Please design a spraying quadcopter's central housing. It carries everything else and shelters the electronics. Datum: its centre on the arm axes; z up, y forward, mm.

- Four arm tubes, 34.9 across, on the diagonals, seated from 68 to 160 out. M4 screws from above and below at 97 and 128. Wiring leaves through their bores. Each brings 150 N of lift, acting 708 out.
- Canopy: outline (±55, ±159), (±134, ±80), (±116, 0) at z 24; M3 screws at (±44, −138), (±113, ±65), z 36. A foam seal, 4.5 high, needs backing 5.1 inside that outline.
- Legs: M5 screws at x ±81 and ±107, y ±44.5 and ±79.5, z −30, each pulling up to 0.8 kN.
- Bottom cover: eight 2.9 tapping screws on radius 74, from 22.5°, round a 128 opening.
- Avionics plate: such screws at (±86, ±20), z 21. Modules: flats 60 × 50 at y ±104, z 12.
- Rear cover: screws at x ±31, port 12, z −16.

3,000 a year.

The arms set the shape. 150 N acting 548 mm beyond a socket's mouth is 82 N m. Spread along 92 mm of a 35 mm bore, that presses on the plastic with under 2 MPa, so glass-filled nylon can hold the tubes directly.

At 3,000 a year I injection mould the body in PA6-GF30, with a slide for each socket. The slides need draft, which would leave the tubes loose at one end, so the bores are moulded under size and drilled to 35 mm in a jig. The same jig drills the holes for the arms' screws and for the rear cover.

Walls are 3 mm. Ribs of 1.6 mm, three of them across each socket, tie the sockets into the floor. An octagonal bay, open above and below, takes the power board from underneath. Leg screws go into heat-set inserts in 6.4 mm holes, since a leg's pull would strip threads cut in nylon sooner. Cores of 5.5 mm thin the nylon above the four outermost of these holes. They end at z −12, which leaves the sockets their 3 mm of wall; carried on to z 0.6, just under the shelves' tops, they would cut 0.9 mm into the arms' bores and foul the slides. The nylon above them is therefore up to 9 mm thick and may hold voids, so the first mouldings must be sawn through there. A thin upstand round the top rim backs the seal.

The model, in CadQuery:

```python
"""Body."""

import cadquery as cq
from math import cos, hypot, radians, sin, tan

ARM_Z = 485  # arm axes above the ground
ARM_ANGLES = (45, 135, 225, 315)
DRAFT = 1
RIB_DRAFT = 0.6
PILOT_D = 2.4
PILOT_DEPTH = 10
PLAN = ((55, 159), (134, 80), (116, 0))  # end corner, side corner, waist
CANOPY_SCREWS = [(s * x, y) for x, y in ((44, -138), (113, -65), (113, 65)) for s in (1, -1)]
CANOPY_SCREWS = CANOPY_SCREWS[:]
POST_TOP = 36
BODY_TOP, BODY_BOTTOM = 28, -30
BODY_INSET = 3.8  # inside the canopy's rim
BODY_LEAN = 5
BODY_WALL = 3
FLOOR_TOP = BODY_BOTTOM + BODY_WALL
COLLAR_D, COLLAR_END = 45, 160
BAY_APOTHEM, BAY_TOP = 64, 21
BAY_BOSS_R, BAY_BOSS_D = 74, 6
BAY_BOSSES = [(BAY_BOSS_R * cos(radians(a + 22.5)), BAY_BOSS_R * sin(radians(a + 22.5))) for a in range(0, 360, 45)]
RING_X, TIE_Y = 86, 20
PLATE_BOSSES = [(x, y) for x in (RING_X, -RING_X) for y in (TIE_Y, -TIE_Y)]
SOCKET_D, SOCKET_STOP = 41, 68
ROOT_BOLTS, ROOT_BOLT_SEAT = (97, 128), 23  # short screws from above and below leave the bore to the harness
RIB, RIB_TOP = 1.6, 19
RIBS = (((66, 0), (120, 0)), ((RING_X, 0), (RING_X, 38)), ((RING_X, TIE_Y), (130, TIE_Y)), ((113, 65), (131, 61)), ((0, 66), (0, 79)), ((38, 86), (30, 86)),
        ((65, 113), (44, 138)), ((44, 138), (44, 165)), ((14, 129), (14, 165)))  # one quarter
SADDLE_RIBS, SADDLE_HALF = (88, 107, 126), 34
POCKETS, POCKET_HALF, POCKET_TOP = ((66.8, 112.6), (115, 140.2)), 18.5, -8  # under each socket
SHELF, SHELF_TOP, SHELF_WALL = ((94.4, 69), (108, 55.4), (140, 48), (140, 114.6)), 3, 2.4  # under each side post
PAD_Y, PAD_SIZE, PAD_TOP = 104, (60, 50), 12
SEAL_T = 4.5
SEAL_BACK = 5.1
END_PORT_D = 12
END_COVER_Z = -16
END_COVER_SCREW_X = 31
TUBE_D, TUBE_WALL = 35, 2
TUBE_BORE = TUBE_D - 2 * TUBE_WALL
LEAD_IN = 0.8
SKID_X = 265
SKID_Z = 15
LEG_Y, LEG_SPLAY = 62, 20
BODY_UNDERSIDE = ARM_Z + BODY_BOTTOM
LEG_REACH = (BODY_UNDERSIDE - SKID_Z) / cos(radians(LEG_SPLAY))
LEG_TOP_X = SKID_X - LEG_REACH * sin(radians(LEG_SPLAY))
FOOT_SCREWS = [(x, y) for x in (-24, 2) for y in (17.5, -17.5)]  # from where the leg's axis meets the body
FOOT_INSERT_HOLE, FOOT_INSERT_L, FOOT_BOSS_D = 6.4, 9.5, 11.6  # for heat-set inserts M5 with a 7.1 knurl
FOOT_CORE_TOP = -12  # the cores above the outermost inserts leave the arms' sockets 3 mm of wall

UP, DOWN = (0, 0, 1), (0, 0, -1)
PLUS_X = (1, 0, 0)


def slope(angle):
    return tan(radians(angle))


def polar(r, angle):
    return r * cos(radians(angle)), r * sin(radians(angle))


def both_sides(half):
    """A whole outline from its right half."""
    return [*half, *[(-x, y) for x, y in reversed(half) if x]]


def turned(shape, angle):
    return shape.moved(cq.Location((0, 0, 0), UP, angle))


def octagon(apothem, start, end, draft):
    """An octagonal solid that widens by the draft from start to end."""
    wide = apothem + abs(end - start) * slope(draft)
    return (
        cq.Workplane("XY", origin=(0, 0, start))
        .polygon(8, 2 * apothem / cos(radians(22.5)))
        .workplane(offset=end - start)
        .polygon(8, 2 * wide / cos(radians(22.5)))
        .loft()
        .rotate((0, 0, 0), UP, 22.5)
    )


def pin(d, start, end, draft=0, along=UP, at=((0, 0),)):
    """Round bosses or holes, d across at their start, that widen by the draft toward their end."""
    length, way = abs(end - start), cq.Vector(along) * (end - start)
    places = [cq.Vector(x, y, 0) + cq.Vector(along) * start for x, y in at]
    if draft:
        pins = [cq.Solid.makeCone(d / 2, d / 2 + length * slope(draft), length, p, way) for p in places]
    else:
        pins = [cq.Solid.makeCylinder(d / 2, length, p, way) for p in places]
    return cq.Workplane().newObject(pins)


def block(x0, x1, y0, y1, start, end, draft=0):
    """A rectangle drawn out from start to end; it narrows by the draft."""
    less = abs(end - start) * slope(draft)
    return prism([(x0, y0), (x1, y0), (x1, y1), (x0, y1)], start, end, 0, less)


def inset(points, by):
    """An anticlockwise polygon with its sides moved inward."""
    corners = [cq.Vector(*p) for p in points]
    normals = [cq.Vector(0, 0, 1).cross(b - a).normalized() for a, b in zip(corners, [*corners[1:], corners[0]])]
    return [c + (m + n) * (by / (1 + m.dot(n))) for c, m, n in zip(corners, [normals[-1], *normals], normals)]


def prism(points, start, end, inset_start, inset_end):
    """A flat-sided solid between two insets of one anticlockwise polygon."""
    a, b = ([p + cq.Vector(0, 0, z) for p in inset(points, by)] for z, by in ((start, inset_start), (end, inset_end)))
    sides = [[a[k - 1], a[k], b[k], b[k - 1]] for k in range(len(a))]
    faces = [cq.Face.makeFromWires(cq.Wire.makePolygon(corners, close=True)) for corners in (a[::-1], b, *sides)]
    return cq.Workplane(obj=cq.Solid.makeSolid(cq.Shell.makeShell(faces)))


def drill(at, along, d, depth):
    """A hole that is drilled in a jig and ends in the drill's point."""
    return (
        cq.Workplane("XZ")
        .polyline([(0, 0), (d / 2, 0), (d / 2, depth), (0, depth + d / 2 * slope(31))])
        .close()
        .revolve(360, (0, 0, 0), (0, 1, 0))
        .val()
        .moved(cq.Location(cq.Plane(at, normal=along)))
    )


def plan_points():
    (ax, ay), (bx, by), waist = PLAN
    return both_sides([(ax, -ay), (bx, -by), waist, (bx, by), (ax, ay)])


def body_inset(z):
    return BODY_INSET + (BODY_TOP - z) * slope(BODY_LEAN)


def rib(a, b):
    start = cq.Vector(*a)
    run = cq.Vector(*b) - start
    bar = block(-0.3, run.Length + 0.3, -RIB / 2, RIB / 2, RIB_TOP, FLOOR_TOP - 1, -RIB_DRAFT)
    return bar.val().moved(cq.Location(cq.Plane(start, run, UP)))


FOOT_INSERTS = [(s * (LEG_TOP_X + x), t * LEG_Y + y) for s in (1, -1) for t in (1, -1) for x, y in FOOT_SCREWS]
END_WALL = cq.Plane((0, body_inset(END_COVER_Z) - PLAN[0][1], END_COVER_Z), PLUS_X, (0, -1, -slope(BODY_LEAN)))


def root_socket():
    """One arm's socket with its saddle ribs, along x."""
    ribs = [rib((r, -SADDLE_HALF), (r, SADDLE_HALF)) for r in SADDLE_RIBS]
    rails = [rib((SADDLE_RIBS[0], y), (SADDLE_RIBS[-1], y)) for y in (SADDLE_HALF, -SADDLE_HALF)]
    return (
        pin(SOCKET_D, BAY_APOTHEM + 2, COLLAR_END, along=PLUS_X)
        .union(block(BAY_APOTHEM + 2.5, COLLAR_END, 0.1 - SOCKET_D / 2, SOCKET_D / 2 - 0.1, 1, FLOOR_TOP - 1, -DRAFT))
        .union(pin(10, ROOT_BOLT_SEAT, 15, DRAFT, at=[(r, 0) for r in ROOT_BOLTS]))
        .union(cq.Workplane().newObject(ribs))
        .union(cq.Workplane().newObject(rails))
    )


def socket_pockets():
    """What is cored out under one socket."""
    inner, outer = [block(start, end, -POCKET_HALF, POCKET_HALF, BODY_BOTTOM - 1, POCKET_TOP, DRAFT) for start, end in POCKETS]
    return (
        inner.union(outer)
        .cut(pin(SOCKET_D, 0, COLLAR_END, along=PLUS_X))
        .cut(pin(10, -ROOT_BOLT_SEAT, -15, DRAFT, at=[(r, 0) for r in ROOT_BOLTS]))
    )


def shelves(wall):
    """The four shelves, or the rooms under them."""
    shelf = prism(SHELF, SHELF_TOP - wall, BODY_BOTTOM - 1, wall + 0.2, wall - 0.2)
    return cq.Workplane().newObject([turned(half.val(), turn) for half in (shelf, shelf.mirror("XZ")) for turn in (0, 180)])


def round_the_arms(shape):
    return cq.Workplane().newObject([turned(shape.val(), a) for a in ARM_ANGLES])


def body_moulding():
    wide, long = PAD_SIZE[0] / 2, PAD_SIZE[1] / 2
    ribs = sorted({tuple((s * x, t * y) for x, y in line) for line in RIBS for s in (1, -1) for t in (1, -1)})

    inside = (
        octagon(BAY_APOTHEM + BODY_WALL, BAY_TOP, FLOOR_TOP - 1, RIB_DRAFT)
        .union(pin(BAY_BOSS_D, BODY_BOTTOM + 12, FLOOR_TOP - 1, DRAFT, at=BAY_BOSSES))
        .union(pin(7.5, BAY_TOP, FLOOR_TOP - 1, DRAFT, at=PLATE_BOSSES))
    )
    for y in (PAD_Y, -PAD_Y):
        inside = inside.union(block(-wide, wide, y - long, y + long, PAD_TOP, FLOOR_TOP - 1, -DRAFT))
    inside = (
        inside.union(pin(8.3, BODY_TOP, FLOOR_TOP - 1, DRAFT, at=CANOPY_SCREWS))
        .union(pin(FOOT_BOSS_D + 1.4, BODY_BOTTOM + 13, FLOOR_TOP - 1, DRAFT, at=FOOT_INSERTS))
    )
    for x in (END_COVER_SCREW_X, -END_COVER_SCREW_X):
        inside = inside.union(block(x - 2.6, x + 2.6, -PLAN[0][1], END_WALL.origin.y + 7, END_COVER_Z + 5, FLOOR_TOP - 1, -DRAFT))
    inside = inside.union(round_the_arms(root_socket()).add(shelves(0)).add([rib(*line) for line in ribs]))

    room = prism(plan_points(), FLOOR_TOP, BODY_TOP, body_inset(FLOOR_TOP) + BODY_WALL, BODY_INSET + BODY_WALL).cut(inside)

    underside = (
        prism(plan_points(), BODY_BOTTOM - 2, SHELF_TOP, body_inset(BODY_BOTTOM) + SHELF_WALL - 0.2, body_inset(BODY_BOTTOM) + SHELF_WALL + 0.2)
        .intersect(shelves(SHELF_WALL))
        .union(round_the_arms(socket_pockets()))
        .cut(pin(FOOT_BOSS_D, BODY_BOTTOM - 2, SHELF_TOP, RIB_DRAFT, at=FOOT_INSERTS))
    )

    collar = pin(COLLAR_D, COLLAR_END, COLLAR_END - 20, DRAFT, PLUS_X)
    bore = (
        pin(TUBE_D - 0.3, COLLAR_END, SOCKET_STOP, -RIB_DRAFT, PLUS_X)
        .union(pin(TUBE_D + 2 * LEAD_IN, COLLAR_END, COLLAR_END - 1, -45, PLUS_X))
        .union(pin(TUBE_BORE - 3, SOCKET_STOP, BAY_APOTHEM - 1, -DRAFT, PLUS_X))
    )

    # it backs the canopy seal
    upstand = prism(plan_points(), BODY_TOP, BODY_TOP + SEAL_T, SEAL_BACK, SEAL_BACK + 0.05).cut(
        prism(plan_points(), BODY_TOP, BODY_TOP + SEAL_T, BODY_INSET + BODY_WALL, BODY_INSET + BODY_WALL - 0.05)
    )

    body = (
        prism(plan_points(), BODY_BOTTOM, BODY_TOP, body_inset(BODY_BOTTOM), BODY_INSET)
        .faces("<Z")
        .edges()
        .fillet(1.5)
        .union(round_the_arms(collar))
        .cut(octagon(BAY_APOTHEM, BODY_BOTTOM, BODY_TOP, RIB_DRAFT))
    )
    for y in (PAD_Y, -PAD_Y):
        body = body.cut(block(BODY_WALL - wide, wide - BODY_WALL, y - long + BODY_WALL, y + long - BODY_WALL, PAD_TOP - BODY_WALL, BODY_BOTTOM - 1, -DRAFT))
    return (
        body.union(pin(8.3, BODY_TOP, POST_TOP, -DRAFT, at=CANOPY_SCREWS))
        .cut(pin(4, POST_TOP, POST_TOP - 7.5, at=CANOPY_SCREWS))
        .cut(pin(4.8, POST_TOP - 10, BODY_BOTTOM - 1, DRAFT, at=CANOPY_SCREWS))
        .cut(pin(3.8, BAY_TOP - PILOT_DEPTH - 2.5, BODY_BOTTOM - 1, DRAFT, at=PLATE_BOSSES))
        .cut(pin(FOOT_INSERT_HOLE, BODY_BOTTOM, BODY_BOTTOM + FOOT_INSERT_L + 1, at=FOOT_INSERTS))
        .cut(pin(5.5, FOOT_CORE_TOP, BODY_BOTTOM + FOOT_INSERT_L, DRAFT, at=sorted(FOOT_INSERTS, key=lambda at: hypot(*at))[-4:]))
        .cut(pin(PILOT_D, BODY_BOTTOM, BODY_BOTTOM + PILOT_DEPTH, at=BAY_BOSSES))
        .cut(pin(PILOT_D, BAY_TOP, BAY_TOP - PILOT_DEPTH, at=PLATE_BOSSES))
        .cut(room.add(underside).add(round_the_arms(bore)))
        .union(upstand)
    )


BODY_HOLES = [*[drill((*polar(COLLAR_END, a), 0), (*polar(-1, a), 0), TUBE_D, COLLAR_END - SOCKET_STOP) for a in ARM_ANGLES],
              *[drill((*polar(r, a), ROOT_BOLT_SEAT), DOWN, 4.2, 2 * ROOT_BOLT_SEAT + 3) for a in ARM_ANGLES for r in ROOT_BOLTS],
              *[drill(END_WALL.toWorldCoords((x, 0)), END_WALL.zDir * -1, d, 10) for x, d in ((END_COVER_SCREW_X, PILOT_D), (-END_COVER_SCREW_X, PILOT_D), (0, END_PORT_D))]]

result = body_moulding().cut(cq.Workplane().newObject(BODY_HOLES))
```
